- Lies between a quadcopter's battery and the nylon floor above it, so that screw heads can't wear into the soft pack.
- y is forward, x to the right, from the middle of a 20 mm square of four screws.
- Five countersunk heads, 3.8 mm across, lie flush in the floor at (±10, ±10) and (0, -23.8). All must be covered wherever the pack lies over them.
- The pack is 24 mm wide and reaches from y 9 back to y -36. It is strapped upward against the pad.
- A lip crosses the floor at y 9.5. A closed hoop begins at y -29, and the pack's tail slides into it, so nothing may catch there.
- The space between floor and pack is 1 mm.
- It must stay up when the pack is out, and come off for repairs.
- 300 a year.

Keeping a pack off five screw heads in a 1 mm space calls for a flat piece of soft sheet. I choose self-adhesive EPDM: it stays on the floor when the battery is changed, and peels off to reach the screws. A laser cuts it from a drawing, so 300 a year need no die.

The sheet is 1 mm thick and fills the space. At the front the pad is as wide as the pack, 24 mm, and covers the four heads at ±10 as far as the pack reaches. It stops at y 9.4, past the pack's nose and just short of the lip.

Behind y -13 only the single head on the centre line is left to cover, so the pad tapers to 14 mm. It ends at y -27, past that head's edge at -25.7 and 2 mm before the hoop, where the sliding pack can't push its edge into the opening. The corners are rounded, so they are less apt to lift.

The part in CadQuery (millimetres):

```python
"""Battery pad. Cushions the pack and keeps it off the countersunk screws. It is self-adhesive, and peels off for a repair."""

import cadquery as cq

BATTERY = (24, 45, 12)
BATTERY_Y = -13.5  # brings the centre of mass within 4 of where the four thrusts balance, y = -9
PACK_FRONT = BATTERY_Y + BATTERY[1] / 2
CUSHION, CUSHION_T = [(12, PACK_FRONT + 0.4, 0.5), (12, -13, 2), (7, -27, 1.5)], 1


def whole(half):
    """A symmetric outline from its right half."""
    return [*half, *[(-p[0], *p[1:]) for p in reversed(half) if p[0]]]


pad = cq.Workplane("XY").polyline([p[:2] for p in whole(CUSHION)]).close().extrude(CUSHION_T)
for x, y, radius in CUSHION:
    corners = cq.selectors.BoxSelector((-x - 0.1, y - 0.1, 0), (x + 0.1, y + 0.1, CUSHION_T))
    pad = pad.edges("|Z").edges(corners).fillet(radius)

result = pad
```
